Three sliding doors on a cabinet are cut from 18 mm plywood and need their left edges covered. These edges are seen, get handled, and knock against the case side or the next door at the end of travel.

The doors are 551 mm high. Each has a tongue along its head, 12 mm high, and one along its foot, 4 mm high. Both tongues are 7.5 mm thick, measured from the show face, and run in grooves 9 mm wide. Whatever covers the edge must pass through the same grooves.

A door weighs about 2.8 kg and is pushed by hand. The surrounding furniture is teak. Three per cabinet, 600 a year.

Plywood edges would chip where the doors knock together, so I cover them with solid teak, glued on with the grain upright. At 5 mm it is thick enough to round and to take dents without showing plies.

The strip is 18 mm wide and 551 long, the full height of the door. Its ends must run in the grooves, so they are rebated from the back like the door's own: 12 mm at the head and 4 at the foot. That leaves a tongue 7.5 mm thick, with 1.5 mm of play in the groove.

The outer front corner has a 2 mm radius, because fingers and the neighbouring door meet it there. The inner corner stays square, so that the joint with the door's face closes tightly. The strip is sawn and then shaped on the router.

The part in CadQuery (millimetres):

```python
"""Slider left edging."""

import cadquery as cq

PANEL = 22
THIN_PANEL = 18
CASE_Z = 226
LOWER_H = 542
FLOOR_Z = CASE_Z + PANEL
CEILING_Z = FLOOR_Z + LOWER_H
EDGING = 5
SLIDER_W = 455
TONGUE = 7.5
LOWER_TRACK = 4
UPPER_TRACK = 12
LIFT = 6
GLIDER_T = 1
SLIDER_Z = FLOOR_Z - LOWER_TRACK + GLIDER_T
SLIDER_H = CEILING_Z + UPPER_TRACK - LIFT - SLIDER_Z
SLIDER_ROUND = 2
SHOULDER_Z = SLIDER_H - UPPER_TRACK


def rebate_tongues(strip):
    """Leaves a tongue along the show face, at the foot and at the head."""
    for z, height in ((0, LOWER_TRACK), (SHOULDER_Z, UPPER_TRACK)):
        rebate = cq.Workplane("XY", origin=(0, TONGUE, z)).box(
            SLIDER_W, THIN_PANEL, height, centered=(True, False, False)
        )
        strip = strip.cut(rebate)
    return strip


hand = -1

strip = (
    cq.Workplane("XY")
    .box(EDGING, THIN_PANEL, SLIDER_H, centered=(True, False, False))
    .edges("|Z")
    .edges(cq.selectors.NearestToPointSelector((hand * EDGING, 0, SLIDER_H / 2)))
    .fillet(SLIDER_ROUND)
)

result = rebate_tongues(strip)
```
